In a tape-laying head the tow slides along a flat guide block. This lid keeps it in line while it is clamped and cut. Datum: the block's rear end, the tow's centre line and the sliding face.

- Tow: 6.35 wide, 0.15 thick.
- Block: 238 long, from y = -14 to 38, with M4 threads at (20, -8), (95, 14), (165, 14), (200, -8) for 20 mm screws.
- A 6 mm plunger comes down at x = 145 and presses the tow on the block.
- A blade, 2 thick and 10 wide, comes down with its rear face at x = 225. It needs guiding close to the cut.
- At their lowest, the tools' shoulders are 12.8 above the sliding face.
- Carbon dust; opened for cleaning.
- 15 a year.

Width matters most: a tow that wanders leaves gaps in the laminate. A groove 6.6 mm wide in the underside gives it 0.25 mm of play. It is 1 mm deep, so the thin tow slides freely.

Thickness has a ceiling at 12.8 mm, where the tools' shoulders come down. At 10 mm the lid clears them, and a 20 mm screw still has 10 mm of thread in the block.

The plunger passes through a 6.3 mm hole. The blade has a slot 5 x 18 mm whose rear wall lies 0.05 mm behind it and guides it down to the cut. Corner radii of 2.2 let a 4 mm cutter make the slot.

The lid covers the block's full length, but only from y = -14 to 22.

Two 4 mm dowels in the block locate it. The 4.5 mm screw holes alone would let it shift 0.25 mm each way, five times the blade's gap, so after any cleaning it could foul the blade or lead the tow off its line. At (205, 14), near the blade, the lid has a hole reamed to 4.03 mm, which leaves 0.015 mm each way. At (20, 14) a slot of the same width along x keeps it straight and forgives an error in the dowels' spacing. The block's designer is asked for a reamed 4 mm hole at each place, with a 4 x 16 dowel pressed in so that 8 mm stands up into the lid.

The block has 0.25 mm of play on its own screws. Whenever it has been off, it is set with a 0.05 mm foil between the blade and the slot's rear wall before they are tightened.

Groove, blade slot and dowel holes need accurate positions, and 15 a year justify no mould. It is milled from 6061 in two set-ups, with all of these cut in the same one, then tumbled, and anodised with the dowel holes plugged.

The part in build123d (millimetres):

```python
"""Guide cap. The block's rear end is at x = 305; y = 0 is the tow's centre line, and z = 0 the sliding face."""

import math
from collections import namedtuple
from functools import cache
from build123d import *

CLEAR = {3: 3.4, 4: 4.5, 5: 5.5, 6: 6.6, 8: 9, 10: 11, 12: 13.5, 16: 17.5, 20: 22, 24: 25}
SINK = {3: 6.5, 4: 8, 5: 10, 6: 11, 8: 15, 10: 18, 12: 20, 16: 26, 20: 33, 24: 48}
Bolts = namedtuple("Bolts", "m length spots grip sunk hexagon washer", defaults=(0, False, False))


def outline(points):
    """A face through corners (u, v) or (u, v, radius)."""
    area = sum(a[0] * b[1] - a[1] * b[0] for a, b in zip(points, [*points[1:], points[0]]))
    with BuildSketch() as sketch:
        Polygon(*[p[:2] for p in (points if area > 0 else points[::-1])], align=None)
        for p in points:
            if len(p) > 2 and p[2]:
                fillet(sketch.vertices().sort_by_distance((p[0], p[1], 0))[0], p[2])
    return sketch.sketch


def oblong(u0, u1, v0, v1, r=0):
    return [(u0, v0, r), (u1, v0, r), (u1, v1, r), (u0, v1, r)]


def slab(shape, at, thick, taper=0, mode=Mode.ADD):
    """Extrudes an outline from a plane, along its normal or, if thick is negative, against it."""
    face = at * (outline(shape) if isinstance(shape, list) else shape)
    return extrude(face, amount=abs(thick), dir=at.z_dir * math.copysign(1, thick), taper=taper, mode=mode)


def rods(at, spots, d, z0, z1, mode=Mode.ADD):
    """Cylinders on a plane, from z0 to z1 along its normal."""
    with Locations(*[at.location * Pos(u, v, (z0 + z1) / 2) for u, v in spots]):
        Cylinder(d / 2, abs(z1 - z0), mode=mode)


def bore(at, d, z0, z1, spots=((0, 0),)):
    rods(at, spots, d, z0, z1, Mode.SUBTRACT)


def block(x0, x1, y0, y1, z0, z1, mode=Mode.ADD):
    with Locations(((x0 + x1) / 2, (y0 + y1) / 2, (z0 + z1) / 2)):
        Box(abs(x1 - x0), abs(y1 - y0), abs(z1 - z0), mode=mode)


def cleared(at, bolts, under=0):
    """The clearance holes and counterbores in front of a joint face."""
    bore(at, CLEAR[bolts.m], -under, bolts.grip + 1, bolts.spots)
    if bolts.sunk:
        bore(at, SINK[bolts.m], bolts.grip, bolts.grip + bolts.sunk, bolts.spots)


TOW_PLANE = 38
TOW_W = 6.35
CLAMP_X = 450
KNIFE_X = 531
GUIDE_X = (305, 543)
GUIDE_W = 52
CAP_T = 10
CAP_SCREWS = Bolts(4, 20, ((325, -8), (400, 14), (470, 14), (505, -8)), CAP_T)
BLADE_T = 2
SHEAR_EDGE = KNIFE_X - BLADE_T / 2 - 0.05
CAP_PINS, PIN_BORE = ((325, 14), (510, 14)), 4.03  # slides on 4 mm dowels that are pressed into the block


@cache
def make_guide_cap():
    with BuildPart() as cap:
        block(*GUIDE_X, TOW_PLANE - GUIDE_W, 22, 0, CAP_T)
        block(*GUIDE_X, -TOW_W / 2 - 0.125, TOW_W / 2 + 0.125, 0, 1, Mode.SUBTRACT)
        bore(Plane.XY, 6.3, 0, CAP_T, [(CLAMP_X, 0)])
        slab(oblong(SHEAR_EDGE, SHEAR_EDGE + 5, -9, 9, 2.2), Plane.XY, CAP_T, mode=Mode.SUBTRACT)  # its rear wall guides the blade
        cleared(Plane.XY, CAP_SCREWS)
        (u, v), near_blade = CAP_PINS
        bore(Plane.XY, PIN_BORE, 0, CAP_T, [near_blade])
        slab(oblong(u - 3, u + 3, v - PIN_BORE / 2, v + PIN_BORE / 2, 1.7), Plane.XY, CAP_T, mode=Mode.SUBTRACT)  # free along x, for the dowels' spacing
    return cap.part


result = make_guide_cap()
```
